This is the front half of a washing machine's round door. It holds the window and closes over the latch and hinge carried by the back half. Heights run back from the front plane; angles start at the hinge and run anticlockwise, seen from the drum.
- Window: flange 336 mm across, front face at 28.5 mm, thickness 5.3 mm, notch 3 wide and 4 deep at 90°; 300 mm clear view.
- Back half: radius 221.4 mm. Its feet end at 32.5 mm once it touches the window.
- Screws, 3.9 mm, tips at 10 mm: on radius 205 at 45, 79, 113, 155, 193, 227, 271 and 315°; also 205 mm out at 0 and ±62 mm along the hinge axis.
- Hinge: axis 209 mm out, 22 mm back; 11 mm arms at ±35 mm. A bush 9.5 mm across and 9.5 mm long sits 0.2 mm off each side of each arm; the back half leaves the bushes open to the front, so carry them from there. Stop the door at 170° open and 3° past shut.
- Handle passes the rim from 143 to 185°, down to 9 mm. It turns on a 5 mm pin 191 mm out at 164°, 18 mm back and square to that radius; stop it at 16°. Shut the back half's saddle for this pin, which is open to the front, 25.2 mm from that radius toward the hook.
- Hook: on a 5 mm pin 195 mm out at 180°, 20 mm back, parallel to the hinge axis.
- Keep both pins from backing out. Their 8 mm heads end 36 mm below the door's middle (hook) and 23.7 mm from the 164° radius, away from the hook (handle).
- Bellows push: 200 N on the window.
- At most 500 mm across; 200,000 a year.

The visible front and all the seats behind it can come from one two-plate mould, so I choose injection-moulded ABS with a 2.5 mm wall. A skirt of 225 mm radius just encloses the back half.

The window rests on the lip round the opening and on 34 radial ribs, which share the 200 N. The ribs' outer steps centre the flange, and the one at 90° reaches into the notch. The ribs are about 1.1 mm thick at the tip so that the front does not sink.

Each screw gets a 7.8 mm boss with a pilot hole of about 3.1 mm, and the front is thinned round its foot. The six bosses above and below the window stop 0.4 mm short of the back half's feet. The screws then spring the back half onto the glass before it seats.

The skirt is notched for the two arms. The foot of each notch is a sloping seat that points at the hinge axis, so the arm lands flat at 170°. A cross wall inboard of each notch stops the door past shut. The gap for the handle is open to the rim and needs no slide. Low ribs inside the skirt carry the bushes, stop the handle, shut its saddle and keep the two pins in.

The part in CadQuery (millimetres):

```python
"""Outer frame. The white front: a dished shell whose inside holds the glass, the screws and the hinge's stops."""

import cadquery as cq
from math import atan2, cos, degrees, hypot, radians, sin, tan

WALL, RIB, RIB_DRAFT = 2.5, 1.4, 0.6
FRAME_R, RIM_Z, SKIRT_FOOT_Z, SKIRT_DRAFT = 225, 36, 8, 2.2
FRONT = [(200, 0, 50), (181, 0, 12), (160, 26, 4)]  # crown and dish of the front: r, z, blend
PORT_R = 150  # viewing port
FRONT_RIB = 1.1  # 0.6 of the wall at its root, so that the front does not sink
SEAT_RIBS, SEAT_RIB_END = 36, 176  # carry and centre the glass
BOSS_D, PILOT_D, RELIEF_D, RELIEF_Z, GUSSET_L = 7.8, 3.1, 4.4, 21.5, 32
MOAT_D, MOAT_WALL = 10, 0.7 * WALL  # the front is thinned round and under each boss against sink
NIP = 0.4  # the screws above and below the glass spring the back half down so far before it seats on their bosses
OPENING_R = 159
SLOT_X, SLOT_W = 185.5, 12.2
SCREW_R, SCREW_ANGLES = 205, (45, 79, 113, 155, 193, 227, 271, 315)
HINGE_SCREW_PITCH = 62
WELL_Z = 35
SCREWS = [(SCREW_R * cos(radians(a)), SCREW_R * sin(radians(a))) for a in SCREW_ANGLES]
SCREWS += [(SCREW_R, n * HINGE_SCREW_PITCH) for n in (-1, 0, 1)]
FLANGE_R = 168
FLANGE_T = 5.3
SEAT_Z = 28.5
NOTCH_DEPTH = 4
FLANGE_Z = SEAT_Z + FLANGE_T
PIVOT = (209, 0, 22)
OVERTRAVEL = 3
STOP_SLOPE, STOP_FROM = 45, 12  # the open arms land on seats that point at the pivot, from this radius to the skirt's foot
ARM_Y = 35
ARM_W = 11
ARM_T = 7.5
ARM_RISE = 30
BUSH_D = 9.5
BUSH_L = 9.5
PLAY = 0.2
CRADLE_Z, CRADLE_YS, CRADLE_TIE_X, SHUT_STOP_X = 20, (3, 8.5, 13.5), 203, 194.5  # the frame's ribs under arms and bushes
BUSH_Y = ARM_W / 2 + PLAY
BUSHES = [(y + side * BUSH_Y, side) for y in (-ARM_Y, ARM_Y) for side in (-1, 1)]
PIN_AT = (-195, 0, 20)  # the hook's pin, in the back half
PIN_D = 5
PIN_HEAD_H = 1.8
PIN_BORE = 5.2
LUG_YS, LUG_T, LUG_R = (-32.5, -8.3, 8.3), 3, 7  # the first holds the pin, the others are the hook's cheeks
PIN_Y = LUG_YS[0] - LUG_T / 2 - PLAY
SKEW = -16
HANDLE_SPAN = 42
HANDLE_FROM = 180 - HANDLE_SPAN / 2
GRIP_OUT = 245.5
SILL_Z = 9
AXLE_AT = (-191, 0, 18)
LEVER_YS, LEVER_T, LEVER_GAP = (-29, 20), 3.3, 0.65
EAR_YS = [y + side * ((LEVER_T + LUG_T) / 2 + LEVER_GAP) for y, side in zip(LEVER_YS, (1, -1))]  # the back half's open saddle and closed eye for the handle's pin, between the levers
EAR_Z = AXLE_AT[2] - 1
AXLE_Y = LEVER_YS[1] + LEVER_T / 2 + PLAY
DECK_X = -210


def slope(angle):
    return tan(radians(angle))


def turned(shape, angle):
    """The shape, turned about the door's axis."""
    return shape.moved(cq.Location((0, 0, 0), (0, 0, 1), angle))


def group(shapes):
    """Several solids on one workplane."""
    return cq.Workplane().newObject(shapes)


def outline(points):
    """A closed outline on XZ; a third number rounds that corner."""
    corners = [cq.Vector(p[0], p[1], 0) for p in points]
    face = cq.Face.makeFromWires(cq.Wire.makePolygon(corners, close=True))
    for x, y, radius in (p for p in points if len(p) == 3):
        corner = min(face.Vertices(), key=lambda v: hypot(v.X - x, v.Y - y))
        face = face.fillet2D(radius, [corner])
    wire = face.outerWire().moved(cq.Location(cq.Plane.XZ()))
    return cq.Workplane("XZ").newObject([wire]).toPending()


def drafted(points, tip, root, draft):
    """A block with this plan at z = tip, growing by its draft toward z = root."""
    way, height = (1 if tip > root else -1), abs(tip - root)
    return (
        cq.Workplane(cq.Plane((0, 0, root), (1, 0, 0), (0, 0, way)))
        .polyline([(x, way * y) for x, y in points][::way])
        .close()
        .offset2D(height * slope(draft), "intersection")
        .extrude(height, taper=draft)
        .val()
    )


def rib(x0, x1, y0, y1, tip, root, turn=0, draft=RIB_DRAFT):
    """A drafted rib, turned about the door's axis."""
    return turned(drafted([(x0, y0), (x1, y0), (x1, y1), (x0, y1)], tip, root, draft), turn)


def post(x, y, d, tip, root, draft=RIB_DRAFT):
    """A drafted round boss or core pin, d across at z = tip."""
    height = abs(root - tip)
    return cq.Solid.makeCone(
        d / 2, d / 2 + height * slope(draft), height, cq.Vector(x, y, tip), cq.Vector(0, 0, root - tip)
    )


def rod(at, d, y0, y1):
    """A round bar along y, on the axis through at."""
    return cq.Solid.makeCylinder(d / 2, y1 - y0, cq.Vector(at[0], y0, at[2]), cq.Vector(0, 1, 0))


def fan(inset, tip, root, draft=RIB_DRAFT):
    """The handle's angle less inset degrees at each end, as a block that grows from z = tip toward z = root."""
    start, end, reach = HANDLE_FROM + inset, HANDLE_FROM + HANDLE_SPAN - inset, GRIP_OUT + 30
    corners = [(OPENING_R, start), (reach, start), (reach, end), (OPENING_R, end)]
    return drafted([(r * cos(radians(a)), r * sin(radians(a))) for r, a in corners], tip, root, draft)


def skirt_r(z):
    return FRAME_R - (RIM_Z - z) * slope(SKIRT_DRAFT)


def frame_skin(top):
    """Section of all that lies within the frame's show face, up to top."""
    port = PORT_R - 10
    return outline([(skirt_r(top), top), (skirt_r(SKIRT_FOOT_Z), SKIRT_FOOT_Z, 4), *FRONT, (port, FRONT[-1][1]), (port, top)])


def frame_room(wall):
    """All that lies behind a front of this wall."""
    return frame_skin(RIM_Z + 10).offset2D(-wall).revolve(360, (0, 0, 0), (0, 1, 0))


(px, _, pz), t, boss_z = PIVOT, FRONT_RIB / 2, WELL_Z - WALL
rise = ARM_RISE - OVERTRAVEL
shut_stop_z = pz + (px - SHUT_STOP_X) * slope(rise) - ARM_T / 2 / cos(radians(rise))
floors = [(x, y, (hypot(x, y) - FRONT[0][0]) / 3) for x, y in SCREWS]
moats = frame_room(MOAT_WALL).intersect(group([post(x, y, MOAT_D, z - 1, z + 2 * WALL, 15) for x, y, z in floors]))

ribs = []
for n in range(SEAT_RIBS):  # stepped ribs carry and centre the glass; the first one keys its notch
    turn, nose = (90 + n * 360 / SEAT_RIBS) % 360, FLANGE_R + 0.6 - (NOTCH_DEPTH if n == 0 else 0)
    if min(turn, 360 - turn) != 360 / SEAT_RIBS:  # the cradles stand there
        ribs += [rib(OPENING_R, nose + 2, 0.05 - t, t - 0.05, SEAT_Z, 0, turn), rib(nose, SEAT_RIB_END, -t, t, FLANGE_Z - 1, 0, turn)]
for x, y in SCREWS:  # bosses, tied to the skirt; the one behind the handle has its gusset under the handle's pin
    turn = degrees(atan2(y, x))
    ribs += [post(x, y, BOSS_D, boss_z - (NIP if abs(y) > FRAME_R / 2 else 0), 0),
             rib(FRAME_R - GUSSET_L if y else SEAT_RIB_END - 1, FRAME_R, -t, t, AXLE_AT[2] - PIN_D if turn > HANDLE_FROM + SKEW else CRADLE_Z, 0, turn)]
for y in (-ARM_Y, ARM_Y):  # cradle ribs run from skirt to dish: two behind each sill, two under each bush
    ribs += [rib(PORT_R + 5, FRAME_R, y + side * at - t, y + side * at + t, CRADLE_Z, 0) for at in CRADLE_YS for side in (-1, 1)]
    ribs.append(rib(SHUT_STOP_X - RIB, SHUT_STOP_X, y - ARM_W / 2 + 1, y + ARM_W / 2 - 1, shut_stop_z, 0))
ribs.append(rib(CRADLE_TIE_X - t, CRADLE_TIE_X + t, -HINGE_SCREW_PITCH, HINGE_SCREW_PITCH, CRADLE_Z - 0.5, 0))  # ties them to the three bosses
ribs += [rib(-FRAME_R, DECK_X + 2, LEVER_YS[0] - RIB / 2, LEVER_YS[0] + RIB / 2, AXLE_AT[2] - LUG_R, 0, SKEW),  # stops the handle at the lever next to the hook
         rib(AXLE_AT[0] - PIN_D, AXLE_AT[0] + PIN_D, EAR_YS[0] - t, EAR_YS[0] + t, EAR_Z - 0.4, 0, SKEW)]  # shuts its saddle
for (x, _, z), y, turn in ((PIN_AT, PIN_Y - PIN_HEAD_H - 1.5, 0), (AXLE_AT, AXLE_Y + PIN_HEAD_H + 1.5, SKEW)):  # keep the two pins in
    ribs.append(rib(x - PIN_D, x + PIN_D, y - t, y + t, z + 2, 0, turn))
hollow = frame_room(WALL).union(moats).cut(group(ribs))

gap = group([turned(fan(-0.25, SILL_Z, 2 * RIM_Z), SKEW)]).cut(group([post(0, 0, 2 * (FRAME_R - 9), 2 * RIM_Z, 0)]))

# for an arm, in the skirt and in the ribs behind it
seat = [(px + r * cos(radians(STOP_SLOPE)), pz - r * sin(radians(STOP_SLOPE))) for r in (STOP_FROM, 2 * STOP_FROM)]
notch = group([rib(SLOT_X, FRAME_R + 5, 0.2 - SLOT_W / 2, SLOT_W / 2 - 0.2, 0, RIM_Z + 1)]).intersect(
    outline([(px - ARM_T, CRADLE_Z + 1), (px - ARM_T / 2, pz - ARM_T / 2 - 1), *seat, (2 * FRAME_R, RIM_Z + 1), (px - ARM_T, RIM_Z + 1)])
    .extrude(SLOT_W, both=True)
)
notch = (
    notch.edges()
    .filter(lambda e: e.Center().z < seat[0][1] and abs(e.Center().y) > 1 and e.Center().x < FRAME_R)
    .fillet(0.6)
)

frame = (
    frame_skin(RIM_Z)
    .revolve(360, (0, 0, 0), (0, 1, 0))
    .cut(hollow)
    .cut(cq.Workplane("XY").circle(PORT_R).extrude(2 * RIM_Z, both=True))
    .cut(group([post(x, y, PILOT_D - 0.15, z + MOAT_WALL + 0.7, RIM_Z, 0.5) for x, y, z in floors]))
    .cut(group([post(x, y, RELIEF_D, RELIEF_Z, RIM_Z) for x, y in SCREWS]))
    .cut(group([
        post(0, 0, BUSH_D, 0, BUSH_L, -RIB_DRAFT).moved(cq.Location((px, y, pz), (1, 0, 0), -90 * side))
        for y, side in BUSHES
    ]))
    .cut(group([turned(rod(AXLE_AT, PIN_BORE, *LEVER_YS), SKEW)]))
    .cut(notch.translate((0, -ARM_Y, 0)))
    .cut(notch.translate((0, ARM_Y, 0)))
    .cut(gap)
)

result = frame
```
